Nine tap leads rise at the high-voltage end of a dry-type mine transformer, beyond its last upright post. Design the arm that reaches out to hold them. Two are used per transformer, one 260 mm above the other, so 600 a year.

Measure from the post's axis. The post is 40 mm wide and has two holes for M8, 28 mm apart in height, for each arm. A stile 120 mm out, also 40 mm wide and with the same pair of holes, ties the two arms together. Post and stile touch the same face of the arm. The stile and all it carries weigh about 4 kg.

The leads are 8 mm thick and are lashed to that face at a pitch of 10 mm, from 167 to 247 mm out. A short circuit pushes neighbours apart with about 20 N.

Leads at 6 kV pass close by, so the arm may not conduct. Earthed steel begins 316 mm out. Windings nearby may reach about 160 °C.

A flat strip does this job: 285 × 50 × 20 mm, sawn from G10 laminate and drilled. The laminate insulates, and it can be lashed to directly.

The arm starts 20 mm behind the post's axis and ends 265 mm beyond it. The last lead's edge is at 251 mm, so 14 mm is left to keep its lashing from slipping off. The end stays 51 mm short of the earthed steel.

Each crossing has two 9 mm holes, 28 mm apart. With single bolts, the post, the stile and the two arms would form a parallelogram that could sag. The 50 mm height leaves 6.5 mm of laminate outside each hole.

The load is small. If one arm took the whole 40 N at 120 mm, the section through a pair of holes, about 5,400 mm³, would see 0.9 MPa in upright bending. Heat matters more: G10 may prove too weak a grade there, which the heat run has to show.

The model, in CadQuery:

```python
"""Lead arm. Two reach out from the last post; the tap leads are lashed to them as they rise.

The origin is the middle of the arm's length and height, 122.5 beyond the post's axis. x points outward and y upward;
post, stile and leads lie against the face z = 0. STANDOFF_XS and STILE_X are measured from the middle of the transformer.
"""

import cadquery as cq

STANDOFF_XS = (505, 270, -135)
LEAD_POST_W = 40
LEAD_POST_T = 20
LEAD_ARM_W = 50
LEAD_ARM_BOLTS = 28
LEAD_ARM_L = 285
STILE_X = 625
CLEAR = {4: 4.5, 5: 5.5, 8: 9, 10: 11, 12: 14, 16: 18}
LEAD_ARM_XS, LEAD_ARM_X = (STANDOFF_XS[0], STILE_X), STANDOFF_XS[0] + (LEAD_ARM_L - LEAD_POST_W) / 2


def centred(count, pitch):
    return [(k - (count - 1) / 2) * pitch for k in range(count)]


LEAD_ARM_HOLES = [(x - LEAD_ARM_X, z) for x in LEAD_ARM_XS for z in centred(2, LEAD_ARM_BOLTS)]
length = LEAD_ARM_L
width = LEAD_ARM_W
thickness = LEAD_POST_T
holes = LEAD_ARM_HOLES
d = CLEAR[8]

result = (
    cq.Workplane("XY")
    .rect(length, width)
    .extrude(thickness)
    .faces(">Z")
    .workplane(origin=(0, 0, thickness))
    .pushPoints(holes)
    .hole(d)
)
```
